Joins the pitch and roll axes of a robot's ankle. Datum: pitch axis, x forward, z up, y = 0 in the middle.
- An 8 mm shaft lies along the pitch axis.
- Roll axis: along x at z = -31. Two pressed-in 8 mm axles, 15 mm deep, each with a 2 mm collar against a bearing; the bearings' faces are at x = -47 and 57.
- The calf muscle's fork, 16.4 mm wide inside, pulls with 506 N on an 8 mm pin at (-37, -1).
- Two cheeks, one on each side, hold a 15.6 mm wide link; M3 screws at (39, -2) and (48, -10), 0.55 kN.
- On each side a cord idler at (6, -36), on an M4 screw that reaches 7.2 mm deep.
- A 3 mm dowel at (-19, 0) drives a sensor pulley.
- The shank's stop lands on the upper rear edge, x -24 to -17.
- It also carries 1 kg.
- 2 a year.

A single flat block, 16 mm thick, suits everything that meets it. It leaves 0.2 mm on each side in the calf's fork, spaces the cheeks for the 15.6 mm link, and lets the two idler screws enter from opposite sides of one through thread with 1.6 mm between their tips.

Its ends are at x = -45 and 55, so the axles' 2 mm collars reach the bearings. The axle seats are 17 mm deep, leaving 2 mm beyond the axles. They need 4 mm of radius at z = -31, so the lower edge at -41 leaves 6 mm of metal under them.

Loads are low: the calf's pin presses its bore with 506 / (8 x 16) = 4 MPa, and 4 mm of metal remains behind it. I choose 6061 aluminium because the block holds press fits and small threads, and at two a year I mill it from bar. Outline and cross holes are cut flat from one side; the axle seats are reamed from the ends. The upper rear edge is a plain slope for the stop.

The part in CadQuery (millimetres):

```python
"""Ankle cross."""

import cadquery as cq

ANKLE_ROLL_Z = -31  # ankle roll axis in the foot, from the pitch axis
LEAD_IN = 0.5
CORNER_R = 3.5
PIN_BORE = 8
CROSS_Y, CROSS_X = 8, (-45, 55)
CROSS_BACK = [(-10, 12, 10), (-45, 7, 7)]
CROSS_OUTLINE = [(-45, -41), (55, -41), (55, -2), (40, 8), (10, 12, 10), *CROSS_BACK]
HEEL_PIN = (-37, -1)
IDLER = (6, -36)
PULLEY_PIN = (-19, 0)
CHEEK_SCREWS = [(39, -2), (48, -10)]
AXLE_SEAT = 15


def outline(points, y, radius=CORNER_R):
    """A plate from -y to +y with round corners; a third number is that corner's own radius."""
    body = (
        cq.Workplane("XZ", origin=(0, y, 0))
        .polyline([p[:2] for p in points])
        .close()
        .extrude(2 * y)
    )
    for p in points:
        corner = cq.selectors.NearestToPointSelector((p[0], 0, p[1]))
        body = body.edges(corner).fillet(p[2] if len(p) > 2 else radius)
    return body


near = cq.Workplane("XZ", origin=(0, -CROSS_Y, 0))
mouth = PIN_BORE + 2 * LEAD_IN

part = (
    outline(CROSS_OUTLINE, CROSS_Y)
    .copyWorkplane(near)
    .pushPoints([(0, 0), HEEL_PIN])
    .cskHole(PIN_BORE, mouth, 90)
    .copyWorkplane(near)
    .pushPoints(CHEEK_SCREWS)
    .hole(3)
    .copyWorkplane(near)
    .pushPoints([IDLER])
    .hole(4)
    .copyWorkplane(near)
    .pushPoints([PULLEY_PIN])
    .hole(2.98)
)

for plane, x in zip(("ZY", "YZ"), CROSS_X):
    part = (
        part.copyWorkplane(cq.Workplane(plane, origin=(x, 0, ANKLE_ROLL_Z)))
        .pushPoints([(0, 0)])
        .cskHole(PIN_BORE, mouth, 90, depth=AXLE_SEAT + 2)
    )

result = part
```
